- Job: hold a magnetic encoder disc on the end of a thin tube that turns with a robot joint's output. The sensor reads the disc from below.
- Datum: the upper face of the ball bearing's inner ring on that tube.
- Tube above the bearing: 16.84 mm outside, ending at 7.2 mm.
- Shim on the bearing: 17 x 19 mm, 1 mm thick at nominal sizes; others are chosen to set the air gap.
- Disc: 65 x 44 x 1.5 mm, 13 g, magnetic face down at 1 mm.
- Below: a motor part 43.94 mm across turns at 3,030 rpm, its top level with the datum.
- Above: a circuit board whose underside is at 7.7 mm. Two nuts and their screws hang from it down to 5.3 mm, 12.4 mm or more from the axis.
- Between flange and board: a fixed heat plate from 4.2 to 6.2 mm, whose edge is 13 mm from the axis. Board and plate come off before the hub.
- 30 rpm, negligible load, but no slip or wobble.
- It has to come off again for service without any force on the disc.
- Yearly need: 6,000, three per arm.

The reading is only as true as the disc's seat, so bore, pilot and flange are turned from 6061-T6 bar.

The disc faces down and must come close to its sensor, so it hangs under a flange of 54 mm, 1 mm thick, bonded round a 43.94 mm pilot. The pilot is 1.5 mm high like the disc, so both end flush and nothing stands out toward the motor part 1 mm below.

The bore is 16.8 mm, which gives 0.04 mm of press on the tube. It grips over 5.6 mm between its chamfers, most of it in a 23 mm boss above the flange. The boss ends level with the tube, 0.5 mm under the circuit board.

For removal, the boss has a groove 1.2 mm wide and 1 mm deep, just above the flange. A puller grips there and leaves the disc alone. The wall at the groove's root is still 2.1 mm.

The model, in build123d:

```python
"""Large output encoder hub. z counts up from the joint's seam; the brief's datum, the bearing's upper face, lies at z = 119.9."""

from build123d import *

EDGE = 0.3
BOND = 0.06
SEAL_SECTION = 1.45
PLATE_PILOT_LENGTH = 1.5
LIP = 1.5
WAVE_HEIGHT = 1.5
BOARD = 1.6
CODE_DISC, CODE_GAP = 1.5, 1.3  # an encoder disc's thickness and its distance from the sensor's own board, 0.4 from the sensor
HUB_WALL, HUB_WEB, HUB_PLAY, HUB_STEP, PULLER_GROOVE, PULLER_GRIP = 3, 1, 0.5, 0.2, 1.2, 1  # encoder hubs
OUTPUT_SHIM = 1
TUBE_BEARING_SECTION, TUBE_BEARING_WIDTH = 3, 4  # 6701 and 6703


class Size:
    """One size of joint. z runs along its axis from the seam to the cap, +x is its side port."""

    def __init__(s, **sizes):
        vars(s).update(sizes)
        s.r, s.end = s.d / 2, s.front + s.back
        s.top, s.half_pitch = s.end + s.cap, 180 / s.screws
        s.land, s.groove = s.skirt - 0.4, s.skirt - 2 * SEAL_SECTION
        s.gear_end = s.gear_z + s.gear_length
        s.floor = s.gear_end + s.carrier_flange
        s.shelf = s.floor + s.shelf_thickness
        s.stack_z = s.floor + 1 + s.winding
        s.winding_end = s.stack_z + s.stack + s.winding
        s.plate_z = s.winding_end + 1 + PLATE_PILOT_LENGTH
        s.brake_z = s.plate_z + s.plate
        s.front_bearing_z = s.floor - s.bearing_width
        s.rear_bearing_z = s.brake_z - LIP - WAVE_HEIGHT - s.bearing_width
        s.inner_seal_z, s.outer_seal_z = s.front_bearing_z - 0.5 - s.seal_width, s.gear_z - s.seal_width
        s.cam_end, s.hub_z, s.brake_top = s.gear_z + s.spline_width + 2, s.brake_z + 2, s.brake_z + s.brake_length
        s.hub_end, s.reader_z = s.brake_top - 1, s.brake_z + s.standoff
        s.motor_disc_z, s.output_disc_z = s.reader_z - CODE_GAP - CODE_DISC, s.reader_z + BOARD + CODE_GAP
        s.tube_bearing, s.tube_bearing_z = s.tube_end + 2 * TUBE_BEARING_SECTION, s.output_disc_z - OUTPUT_SHIM - TUBE_BEARING_WIDTH
        s.tube_bearing_split, s.tube_tip, s.shaft_end = s.tube_end + 1.8, s.tube_end - HUB_STEP, s.tube_bearing_z - 2 * HUB_PLAY
        s.board_z = s.reader_z + BOARD + s.board_gap
        s.board_top = s.board_z + BOARD
        s.stub, s.pilot, s.plate_circle = s.journal - 1, s.sleeve + 0.5, (s.sleeve + s.stator) / 2
        s.side_port = Plane(origin=(s.port, 0, s.front), x_dir=(0, 0, 1), z_dir=(1, 0, 0)).location


LARGE = Size(
    name="Large", d=116, front=72, back=66, port=66, blend=7, cap=18, cap_bevel=(5, 3.5), cap_circle=104, cap_m=3, lug=9,
    wall=3, cap_wall=2.5, skirt=110.5, shelf_thickness=7, spigot=101, spigot_length=15.5, socket=93, seat_z=1, mouth=78, dowel_circle=86.5, dowel_at=7.5,
    m=4, screws=12, ring_start=0, port_screw_z=8.5, port_seat=50, port_screw=10, output_screw=25, module_screw=25, rim=3,
    gear=25, gear_z=14, gear_d=110, gear_length=34, gear_circle=102, spline=85, spline_width=10, output_circle=77, teeth=63.5,
    race=92, race_width=18.7, roller=4, brim=3.3, gear_pilot=94, gear_m=3, gear_screw=20,
    carrier_flange=5, sleeve=94, hub=45, plate=5.5, plate_m=2.5, plate_screw=12, lead_circle=76, lead_hole=6,
    stator=85, stack=20, winding=5.5, stator_bore=63, stator_rim=2.2, rotor_bore=32,
    journal=25, neck=22, shoulder=28, shaft_bore=20, bearing=37, bearing_width=7, bearing_split=28.8, seal_width=4, tube=18, tube_end=17, tube_bore=15,
    wave_sheet=0.45, wave_free=2.5,
    brake=69, brake_length=18, brake_stroke=0.3, brake_circle=62, brake_m=3, brake_screw=25, code_disc=65, code_bore=44, code_seat=54, code_poles=64,
    standoff=25, board_gap=8, standoff_circle=78, reader=86, board=94, board_flat=44, tie_r=7, bundle=5, rim_way=51)


def chamfered(profile):
    """The (radius, z) corners of a profile of (diameter, z) or (diameter, z, chamfer)."""
    corners, out = [Vector(p[0] / 2, p[1]) for p in profile], []
    for k, (corner, given) in enumerate(zip(corners, profile)):
        beside = (corners[k - 1], corners[(k + 1) % len(corners)])
        out += [corner + (b - corner).normalized() * given[2] for b in beside] if len(given) > 2 else [corner]
    return [(round(p.X, 4), round(p.Y, 4)) for p in out]


def section(profile):
    with BuildSketch(Plane.XZ) as half:
        with BuildLine():
            Polyline(*chamfered(profile), close=True)
        make_face()
    return half.sketch


def annulus(inside, outside, low, high, *chamfer):
    return [(inside, low, *chamfer), (outside, low, *chamfer), (outside, high, *chamfer), (inside, high, *chamfer)]


def puller_groove(s):
    """In the output hub's boss: its outside, its root, and its two flanks."""
    boss, low = s.tube_end + 2 * HUB_WALL, s.output_disc_z + CODE_DISC + HUB_WEB + EDGE
    return boss, boss - 2 * PULLER_GRIP, low, low + PULLER_GROOVE


def output_hub_profile(s):
    """Pressed on the tube down to its shim on the bearing's inner ring. It carries the output's encoder disc face down."""
    boss, pilot = s.tube_end + 2 * HUB_WALL, s.code_bore - BOND
    web, top = s.output_disc_z + CODE_DISC, s.board_z - HUB_PLAY
    return [(s.tube_tip, s.output_disc_z, EDGE), (pilot, s.output_disc_z, EDGE), (pilot, web), (s.code_seat, web),
            (s.code_seat, web + HUB_WEB), (boss, web + HUB_WEB), (boss, top, EDGE), (s.tube_tip, top, EDGE)]


s = LARGE

boss, root, low, high = puller_groove(s)
with BuildPart() as hub:
    revolve(section(output_hub_profile(s)), Axis.Z)
    revolve(section(annulus(root, boss, low, high)), Axis.Z, mode=Mode.SUBTRACT)

result = hub.part
```
